Spilled water must not pass the joints between a robot's deck, its column and its battery hatch. An 8 mm soft foam gasket closes them from below and needs a firm seat. In mm from the centre line (x) and the drive axle (y), the deck's opening is 168 wide from y −29 to 354, and the hatch covers x ±83 from y 167 to 353. Two column cheeks pass down through the seat at x 70 to 80 on each side, y −23.5 to 159. Upright sills press on the foam between them at y −8 and 157. Eight M4 posts stand at x ±98, y −25, 100, 225 and 350, their tops 8 mm below the covers' underside. Cables rise inside the column, and a 150 × 118 mm battery centred at y 277 comes out through the hatch. The hatch is screwed to four posts, 7 mm across flats, that stand up through the seat at x ±74, y 180 and x ±68, y 344. Yearly need: 120.

The foam needs one level seat under all its edges, so I cut a single frame from aluminium 5052 sheet by laser. With 2.5 mm of sheet on the posts, 5.5 mm remains for the 8 mm foam, a squeeze of 31%.

The frame runs from y −36 to 361, 7 mm past the deck's opening at both ends. It is 208 mm wide so that the post screws stand outside a gasket that laps 7 mm under the deck's sides. Their heads, 2.2 mm high, fit in the 5.5 mm gap.

There are two openings. The front one gives the cheeks 0.5 mm of play and lets the cables up; between the cheeks it runs only from y −1 to 150, so metal carries the foam under both sills. The rear one is 158 × 178 mm, which passes the battery, clears the corners of the hatch's posts by just under 1 mm and leaves a 4 mm lap under the hatch's edge.

The part in build123d (millimetres):

```python
"""Gasket frame."""

import math
from build123d import *

HATCH_HALF = 83
HATCH_FRONT = 167
HATCH_REAR = 353
HATCH_CORNERS, HATCH_GAP = (6, 14), 1
SHEET_T = 2
COLUMN_HALF = 80
COLUMN_FRONT = -25
COLUMN_REAR = 166
COLUMN_T = 3
CHEEK_T = 10
CHEEK_X = COLUMN_HALF - CHEEK_T / 2
APRON_Z = 357
APRON_SLOPE = 27
SILL_Y = (-8, 157)
GASKET_LAP = 7
HATCH_LAP = 4
GASKET_FRAME_HALF = 104
GASKET_FRAME_T = 2.5
GASKET_POSTS = [(s * 98, y) for s in (-1, 1) for y in (-25, 100, 225, 350)]
CLEAR = {3: 3.4, 4: 4.5, 5: 5.5, 6: 6.6, 8: 9}
DOWN = (Align.CENTER, Align.CENTER, Align.MAX)
SIDES = (-1, 1)


def sin(degrees):
    return math.sin(math.radians(degrees))


def cos(degrees):
    return math.cos(math.radians(degrees))


def at(origin, z=(0, 0, 1), x=None):
    return Plane(origin, x or ((0, 1, 0) if abs(z[0]) > 0.9 else (1, 0, 0)), z).location


def on(points, z, up=1):
    """Places on a level face that looks up or down."""
    return [at((x, y, z), (0, 0, up)) for x, y in points]


def drill(places, d, deep):
    with Locations(*places):
        Cylinder(d / 2, deep, align=DOWN, mode=Mode.SUBTRACT)


OPENING_FRONT = COLUMN_FRONT - 4


def hatch_outline(front, out=0):
    """The hatch's plan, out from its edge and drawn on as far as front."""
    with BuildSketch(mode=Mode.PRIVATE) as shape:
        with Locations((0, front)):
            Rectangle(2 * (HATCH_HALF + out), HATCH_REAR + out - front, align=(Align.CENTER, Align.MIN))
        for end, radius in zip((0, -1), HATCH_CORNERS):
            fillet(shape.vertices().group_by(Axis.Y)[end], radius + out)
    return shape.sketch


def on_apron(run, lift=0.0):
    """A point (y, z) up the slope of the apron, the bent sheet on the column's front, from its front corner, lifted off its middle line."""
    return COLUMN_FRONT + SHEET_T / 2 + run * cos(APRON_SLOPE) - lift * sin(APRON_SLOPE), APRON_Z + run * sin(APRON_SLOPE) + lift * cos(APRON_SLOPE)


CHEEK_FRONT, CHEEK_REAR = on_apron(0, -SHEET_T / 2)[0], COLUMN_REAR - 2 * COLUMN_T - 1


def gasket_openings(play):
    """One way inside the column, with play round its cheeks, and one under the hatch."""
    with BuildSketch(mode=Mode.PRIVATE) as cuts:
        with Locations(*[(s * CHEEK_X, (CHEEK_FRONT + CHEEK_REAR) / 2) for s in SIDES]):
            Rectangle(CHEEK_T + 2 * play, CHEEK_REAR - CHEEK_FRONT + 2 * play)
        with Locations((0, sum(SILL_Y) / 2)):
            Rectangle(2 * CHEEK_X, SILL_Y[1] - SILL_Y[0] - 2 * GASKET_LAP)
        add(hatch_outline(HATCH_FRONT + HATCH_LAP, -HATCH_LAP))
    return cuts.sketch


with BuildPart() as frame:
    with BuildSketch():
        with Locations((0, OPENING_FRONT - GASKET_LAP)):
            RectangleRounded(2 * GASKET_FRAME_HALF, HATCH_REAR + HATCH_GAP - OPENING_FRONT + 2 * GASKET_LAP, 6, align=(Align.CENTER, Align.MIN))
        add(gasket_openings(0.5), mode=Mode.SUBTRACT)
    extrude(amount=-GASKET_FRAME_T)
    drill(on(GASKET_POSTS, 0), CLEAR[4], GASKET_FRAME_T)

result = frame.part
```
